- Two of these arms carry the front idler of a rubber track and push back on its recoil spring.
- Datum: the idler axle's centre. The axle end is 30 mm round with two flats 18 mm apart, 12 mm long. It has 1 mm of end play and must not turn.
- A cross plate, 138 mm wide between the arms and 134 mm high, lies 152 to 172 mm behind the datum. The arm joins its side edge.
- Guide rails above and below leave 61 mm, centred on the axle, and run from 55 mm ahead of it to 255 mm behind it. The arm slides between them over 50 mm of recoil.
- The frame wall is 13 mm outside the arm's inner face.
- Worst load: 16.3 kN per arm, pushing the axle toward the cross plate.
- With the track off, nothing presses on the axle, yet it must stay in place. The idler must still come out forward.
- Mud and grit; 160 a year.

The load always pushes the axle backward, so the seat can be a slot open at the front, and the idler slides in without taking the yoke apart. I cut the arm from 12 mm S235 plate by laser, slot included. That leaves 1 mm to the frame wall.

The slot is 18.6 mm wide for the 18 mm flats, ends in a curve that fits the axle, and flares at its mouth. With the end play taken up, 18 × 11 mm of axle presses on it with 82 MPa. Behind it the full 60 × 12 mm section carries only 23 MPa. The height of 60 mm leaves 0.5 mm to each rail.

For the time when the track is off, a 6 mm hole is drilled from the top edge into the slot, 18.3 mm ahead of the axle's centre. A pin there stands 0.3 mm clear of the axle, so it never carries the working load. It is a slotted spring pin, 36 mm long and flush with the top edge. Its lower end stops in the slot, 3.3 mm above the lower prong; were that prong solid, no punch could reach the pin, and the idler couldn't be freed. So a 5.5 mm hole, drilled in the same setting, runs on through the lower prong in line with the pin, and a 5 mm punch drives the pin out from below. The rails cover the pin, so the yoke is first drawn forward until the pin is clear of them, at least 40 mm ahead of its working place. The track adjuster behind the spring comes along, and its grease valve would catch in the frame wall's window after 21 mm: before the yoke is drawn, the grease is let out and the valve unscrewed. The arm runs back 172 mm, flush with the cross plate's rear face, so that it laps the plate's full 20 mm. It is welded only up the plate's front and rear faces, over the arm's height: a bead along the arm's top or bottom edge would strike the rails. The rear seam lies in a ground bevel and is dressed flush, as the spring seats beside it.

The part in CadQuery (millimetres):

```python
"""Yoke arm. The track's pull holds the axle in the slot; a pin keeps it there while the track is off.

The arm lies on its side: from the axle's centre x runs to the rear and y to the arm's top edge, whatever the directions below are called.
"""

import math
import cadquery as cq

BEARING_BORE = 30
AXLE_FLATS = 18
SLOT_PLAY = 0.6
AXLE_PIN = (6, 36)
AXLE_PIN_AT = -18.3
PUNCH_HOLE = 5.5  # through the lower prong, for a 5 mm punch that drives the pin out
ARM_T = 12
ARM_H = 60
ARM_NOSE = 35
ARM_LONG = 172


def axle_slot(flats, bore, long):
    """The axle lies on the origin, against the slot's end; the slot runs forward to a flared mouth."""
    half, r = (flats + SLOT_PLAY) / 2, (bore + SLOT_PLAY) / 2
    centre = -SLOT_PLAY / 2
    corner = centre + math.sqrt(r**2 - half**2)
    return (
        cq.Workplane("XY")
        .moveTo(-long - 2, -half - 4)
        .lineTo(8 - long, -half)
        .lineTo(corner, -half)
        .threePointArc((centre + r, 0), (corner, half))
        .lineTo(8 - long, half)
        .lineTo(-long - 2, half + 4)
        .close()
        .extrude(ARM_T)
    )


arm = (
    cq.Workplane("XY")
    .center((ARM_LONG - ARM_NOSE) / 2, 0)
    .rect(ARM_LONG + ARM_NOSE, ARM_H)
    .extrude(ARM_T)
    .edges("|Z")
    .fillet(4)
    .cut(axle_slot(AXLE_FLATS, BEARING_BORE, ARM_NOSE))
)

# the XZ workplane faces -y: the pin's hole goes up from the middle, the punch's down
pin_plane = cq.Workplane("XZ", origin=(AXLE_PIN_AT, 0, ARM_T / 2))
arm = arm.cut(pin_plane.circle(AXLE_PIN[0] / 2).extrude(-ARM_H / 2))
arm = arm.cut(pin_plane.circle(PUNCH_HOLE / 2).extrude(ARM_H / 2))

result = arm
```
